A robot's forearm is turned by a 160-tooth gear, module 1, whose play must vanish. Your part is a second, thin gear beside it, which springs press against the pinion's other flank.

Datum: the main gear's rear face. From it rises a hub of 98 mm, 3.1 mm high, on which your gear turns slightly. A fixed retaining ring, 110 mm across and 2 mm thick, lies on the hub's end. The pinion has 17 teeth and stands 88.5 mm off the axis. A larger wheel on its shaft passes 11 mm behind the datum.

Six springs lie along the tangent at 66 mm radius, every 60°. Each is 8 mm thick and 16 mm long and pushes with 78 N; half of its thickness is sunk in the main gear, where it bears on the clockwise end of its pocket, seen from the front. One spring lies at 0°, in line with a tooth of the main gear. For assembly the main gear has three 5 mm pin holes at the same radius, midway between springs, at 30°, 150° and 270°.

It runs in oil at up to 67 rpm; 1,000 a year.

Six springs give 6 × 78 × 0.066 = 31 N·m, or about 390 N at the teeth. This gear never carries more than the springs' push, so a 6 mm face is enough: about 140 MPa at the tooth root. It is hobbed from 16MnCr5 and case hardened, since it rubs on the hub and meets the pinion all its life. It ends 5 mm short of the wheel behind.

It has the main gear's 160 teeth. The bore is ground to 98 mm. A recess 112 mm wide and 3 mm deep takes the retaining ring and leaves a 3 mm web on the 3.1 mm hub, so the gear can turn with 0.1 mm of end play.

Six pockets, 4.2 mm deep, take the other half of the springs. Each is 17 mm long: the spring bears on one end and is 1 mm clear of the other. Three 5 mm holes match those of the main gear, so pins can hold both sets of teeth in line.

The model, in FreeCAD:

```python
"""Scissor gear. z runs forward along the axis; the datum, the main gear's rear face, is at z = -9, and this gear lies behind it, down to z = -15."""

import math

import FreeCAD as App
import Part
from FreeCAD import Vector

LEAD_IN = 0.5  # chamfer of seats, spigots and shaft ends
AXIS = Vector(0, 0, 1)

MODULE, TEETH = 1, 160
START, END = -15, -9
TIP = MODULE * (TEETH + 2)
SCISSOR_HUB, SCISSOR_WEB, RETAINER_D = 98, -12, 110
SCISSOR_SPRING = {"wire": 1.4, "outer": 8, "active_coils": 7, "free_length": 20, "fitted_length": 16}
SPRING_RADIUS, SPRING_ANGLES, SPRING_END, SPRING_ROOM = 66, range(0, 360, 60), SCISSOR_SPRING["fitted_length"] / 2, 4.2


def polar(radius, angle, z=0):
    return Vector(radius * math.cos(math.radians(angle)), radius * math.sin(math.radians(angle)), z)


def ring(diameter, count, start=0, z=0):
    return [polar(diameter / 2, start + 360 * k / count, z) for k in range(count)]


def blank():
    """A turned shape. Outer corners are chamfered."""
    tip, recess, hub = TIP / 2, (RETAINER_D + 2) / 2, SCISSOR_HUB / 2
    profile = [
        (tip - LEAD_IN, START), (tip, START + LEAD_IN),
        (tip, END - LEAD_IN), (tip - LEAD_IN, END),
        (hub + LEAD_IN, END), (hub, END - LEAD_IN),
        (hub, SCISSOR_WEB + LEAD_IN), (hub + LEAD_IN, SCISSOR_WEB),
        (recess, SCISSOR_WEB),
        (recess, START + LEAD_IN), (recess + LEAD_IN, START),
    ]
    points = [Vector(r, 0, z) for r, z in profile]
    face = Part.Face(Part.makePolygon(points + points[:1]))
    # The seam lies in a tooth gap, so that every tooth tip stays whole
    return face.revolve(Vector(0, 0, 0), AXIS, 360).rotated(Vector(0, 0, 0), AXIS, 180 / TEETH)


def gear_teeth(module, teeth, start, end, thinning=0.02):
    """Involute spur teeth of 20 degrees between two levels, thinned by a share of the module; one tooth points along x."""
    radius = module * teeth / 2
    backlash = thinning * module
    base = radius * math.cos(math.radians(20))
    root, top = radius - 1.25 * module, radius + 1.1 * module
    pitch = 360 / teeth

    def flank(r, side, k):
        pressure, roll = math.acos(base / radius), math.acos(min(base / r, 1))
        half = math.pi / 2 / teeth - backlash / 2 / radius - math.tan(roll) + roll + math.tan(pressure) - pressure
        return polar(r, side * math.degrees(half) + k * pitch, start)

    edges = []
    for k in range(teeth):
        edges += [
            Part.Arc(flank(root, -1, k), flank(radius, -1, k), flank(top, -1, k)).toShape(),
            Part.LineSegment(flank(top, -1, k), flank(top, 1, k)).toShape(),
            Part.Arc(flank(top, 1, k), flank(radius, 1, k), flank(root, 1, k)).toShape(),
            Part.LineSegment(flank(root, 1, k), flank(root, -1, (k + 1) % teeth)).toShape(),
        ]
    return Part.Face(Part.Wire(edges)).extrude(Vector(0, 0, end - start))


def spring_pockets():
    """Half of each spring's room: the spring bears on one end of it, and is 1 mm clear of the other."""
    room = Part.makeBox(2 * 6.2, 2 * SPRING_END + 1, SPRING_ROOM + 1,
                        Vector(SPRING_RADIUS - 6.2, -SPRING_END - 1, END - SPRING_ROOM))
    upright = [e for e in room.Edges if e.BoundBox.ZLength > SPRING_ROOM]
    room = room.makeFillet(2.1, upright)
    return [room.rotated(Vector(0, 0, 0), AXIS, angle) for angle in SPRING_ANGLES]


def setting_holes():
    """Pins in these hold the teeth of the two gears in line while the countershaft goes in."""
    return [Part.makeCylinder(5 / 2, END - START + 2, at) for at in ring(2 * SPRING_RADIUS, 3, 30, START - 1)]


part = blank().cut(setting_holes() + spring_pockets())
part = part.common(gear_teeth(MODULE, TEETH, START - 1, END + 1))

result = part
Part.show(result)
```
